Ten times a year we need the fork that hinges the front half of a tracked robot to its rear hull; datum is the middle of the cross-wise hinge axis. The hull's flat end lies 80 mm behind it, with M10 threads on an 80 mm square and 8 mm dowels at y = ±40, and a cross block 152 mm wide swings ±45° on two 25 mm pins in flanged bushes, 32 mm outside, 20 mm long overall, with a 39 × 3.5 mm flange. Four polyurethane buffers with M8 studs sit at y = ±64, z = ±36 and need their seat 66 mm behind the axis; a pair can push back with 12 kN, which returns through the pins. A 52 mm cover or sensor closes each pin's outer end with three M3 screws on a 42 mm circle, amid mud and stones.

The hull's face and the buffers' seat set the base at 14 mm thick. Two ears stand on it, 159.2 mm apart, which leaves 0.1 mm of end play at each bush flange. Each ear is 16.5 mm thick, the bush's length without its flange, and rounded at 26 mm to match the cover.

The worst bending is in the base, between ear and bolts. A 6 kN pull at the ear and 6 kN from the buffer, 23.9 mm apart, make 143 N m. Over the 74 mm left between the holes that is 143,000 / 2,417 = 59 MPa, before the twist that comes from the buffers' 36 mm offset in height.

6061 would hold that too. I take 7075 for harder blows that squeeze a buffer solid, since one piece per robot costs little more. R11 fillets join ears and base above and below. The inner corners, towards the cross block, have a 2 mm radius, since a hard sideways blow could start a crack in a sharp one; it still clears the buffers.

It is milled from block. Each ear is bored from its own side, and the dowels place the yoke so that the M10 screws need only clamp.

CAD program (CadQuery, mm):

```python
"""Pitch yoke."""

import math
import cadquery as cq

LEAD_IN = 0.5  # chamfer at the mouths of bored and reamed holes
SEAT = 0.01
HULL_X = 305
HULL_L = 450
ROOT_R = 11
INNER_R = 2  # inner corners between ears and base
END_X = HULL_X - HULL_L / 2
YOKE_T, YOKE_H, YOKE_SQUARE, YOKE_WINDOW, EAR_T, EAR_R = 14, 104, 80, 50, 16.5, 26
BUSH_D = 32
BUSH_FLANGE_T = 3.5
COVER_PCD = 42
CROSS_Y = 76
BUFFER_Y = 64
BUFFER_Z = 36
EAR_GAP = BUSH_FLANGE_T + 0.1  # end play
YOKE_FACE = END_X - YOKE_T
DRILL_POINT = 140

YOKE_BOLT_D = 11  # M10 clearance
BUFFER_D = 8  # M8 thread
DOWEL_D = 8 + 3 * SEAT
COVER_D, COVER_DRILL, COVER_DEPTH, COVER_DRILLED = 3, 2.5, 8, 9  # M3 thread and its tapping drill


def polar(r, angle):
    return r * math.cos(math.radians(angle)), r * math.sin(math.radians(angle))


gap = CROSS_Y + EAR_GAP

# side profile, with the ears' roots rounded into the base
yoke = (
    cq.Workplane("XZ")
    .moveTo(0, EAR_R)
    .lineTo(-YOKE_FACE + ROOT_R, EAR_R)
    .tangentArcPoint((-YOKE_FACE, EAR_R + ROOT_R), relative=False)
    .lineTo(-YOKE_FACE, YOKE_H / 2)
    .lineTo(-END_X, YOKE_H / 2)
    .lineTo(-END_X, -YOKE_H / 2)
    .lineTo(-YOKE_FACE, -YOKE_H / 2)
    .lineTo(-YOKE_FACE, -EAR_R - ROOT_R)
    .tangentArcPoint((-YOKE_FACE + ROOT_R, -EAR_R), relative=False)
    .lineTo(0, -EAR_R)
    .threePointArc((EAR_R, 0), (0, EAR_R))
    .close()
    .extrude(gap + EAR_T, both=True)
)

# the cross block's room; a sharp corner could start a crack
room = cq.Workplane("XY").box(2 * YOKE_FACE, 2 * gap, 2 * YOKE_H).edges("|Z").fillet(INNER_R)
yoke = yoke.cut(room)

# base: window, bolts, buffers and dowels
yoke = yoke.faces("<X").workplane(origin=(0, 0, 0)).hole(YOKE_WINDOW)
yoke = (
    yoke.faces("<X").workplane(origin=(0, 0, 0))
    .rarray(YOKE_SQUARE, YOKE_SQUARE, 2, 2)
    .hole(YOKE_BOLT_D)
)
yoke = (
    yoke.faces("<X").workplane(origin=(0, 0, 0))
    .rarray(2 * BUFFER_Y, 2 * BUFFER_Z, 2, 2)
    .hole(BUFFER_D)
)
yoke = (
    yoke.faces("<X").workplane(origin=(0, 0, 0))
    .rarray(YOKE_SQUARE, 1, 2, 1)
    .cskHole(DOWEL_D, DOWEL_D + 2 * LEAD_IN, 90)
)

# ears: bush bores, entered from the outer faces
for ear in (">Y", "<Y"):
    yoke = (
        yoke.faces(ear).workplane(origin=(0, 0, 0))
        .cskHole(BUSH_D, BUSH_D + 2 * LEAD_IN, 90, depth=EAR_T)
    )

# ears: blind threads for the covers
tip = COVER_DRILL / 2 / math.tan(math.radians(DRILL_POINT / 2))
tap = (
    cq.Workplane("XY")
    .polyline([
        (0, 0),
        (COVER_D / 2, 0),
        (COVER_D / 2, -COVER_DEPTH),
        (COVER_DRILL / 2, -COVER_DEPTH),
        (COVER_DRILL / 2, -COVER_DRILLED),
        (0, -COVER_DRILLED - tip),
    ])
    .close()
    .revolve(360, (0, 0, 0), (0, 1, 0))
)
for k in range(3):
    x, z = polar(COVER_PCD / 2, 90 + 120 * k)
    cover_hole = tap.translate((x, gap + EAR_T, z))
    yoke = yoke.cut(cover_hole).cut(cover_hole.mirror("XZ"))

result = yoke
```
